To steady the picture, a camera shifts its sensor, and this plate carries the sensor module (44 x 33 mm) on its front and four flat drive coils on its back. Seen from behind, in mm from the sensor's centre, it runs up and down on three 2.5 mm steel balls at (-22.5, 15), (22.5, 15) and (2.5, -17.5), with a gap of 1.34 to the next plate; that plate carries it sideways. Fixed magnets behind the coils must draw it onto the balls with about 27 N, 6 mm rubber sleeves at (±29.5, ±19.5) must stop it after 1.25 each way in both directions, a 2 mm pin parks it at (15, -7), and the yearly need is 200,000.

The magnets can hold the plate only if it is magnetic, and the balls need a hard track. With the pull at the plate's centre, the lower ball carries most, 27 x 15/32.5 = 12.5 N. On two 45 degree flanks this is 8.8 N apiece, which gives a contact pressure of 0.388 x ∛(8.8 x 210000²/1.25²) = 2.4 GPa. Soft steel would dent. Stainless 420 is magnetic and hardens, so the plate is blanked from it, 1 mm thick, hardened and deburred.

- **Tracks:** three upright slots, 1.5 mm wide, with ground flanks that open to 2.2 mm on the back. End centres are 2.5 mm apart. A ball rolls half as far as the plate, 1.25 mm in all, so it never meets an end.
- **Stops:** the plate is 42 mm high, with ears that make it 62.5 mm wide. Its notched corners stand 1.25 mm from the rubber in both directions, so no separate stops are needed.
- **Parking:** a 2.2 mm hole takes the pin with 0.1 mm all round.

The part in OpenSCAD (millimetres):

```openscad
// Carrier.

$fn = 96;

CARRIER = [50.5, 42];
PLATE_T = 1;
SHIFT = 1.25;
TRACK_W = 1.5;
FLANK = 0.35;
Z_BALLS = [[-22.5, 15], [22.5, 15], [2.5, -17.5]];
STAGE_POSTS = [for (x = [-29.5, 29.5], w = [-19.5, 19.5]) [x, w]];
STAGE_BUFFER_D = 6;
PARK_AT = [15, -7];
PARK_PIN = 2;
eps = 0.01;

// Its notched corners meet the rubber on the four posts.
module carrier_blank() {
    post = STAGE_POSTS[3];
    ear_x = post[0] + SHIFT + 0.5;
    ear_w = post[1] - STAGE_BUFFER_D / 2 - SHIFT;

    linear_extrude(PLATE_T)
        offset(r = 0.5) offset(delta = -0.5)
            offset(r = -1) offset(delta = 1)
                union() {
                    square(CARRIER, center = true);
                    square([2 * ear_x, 2 * ear_w], center = true);
                }
}

// Ball tracks, with flanks at the top
module ball_track() {
    hull()
        for (y = [-SHIFT, SHIFT])
            translate([0, y, -eps])
                cylinder(d = TRACK_W, h = PLATE_T + 2 * eps);
    hull()
        for (y = [-SHIFT, SHIFT])
            translate([0, y, PLATE_T - FLANK])
                cylinder(r1 = TRACK_W / 2, r2 = TRACK_W / 2 + FLANK + eps, h = FLANK + eps);
}

difference() {
    carrier_blank();

    for (p = Z_BALLS)
        translate(p) ball_track();

    // The pin of the parking lock stands in its hole
    translate([PARK_AT[0], PARK_AT[1], -eps])
        cylinder(d = PARK_PIN + 0.2, h = PLATE_T + 2 * eps);
}
```
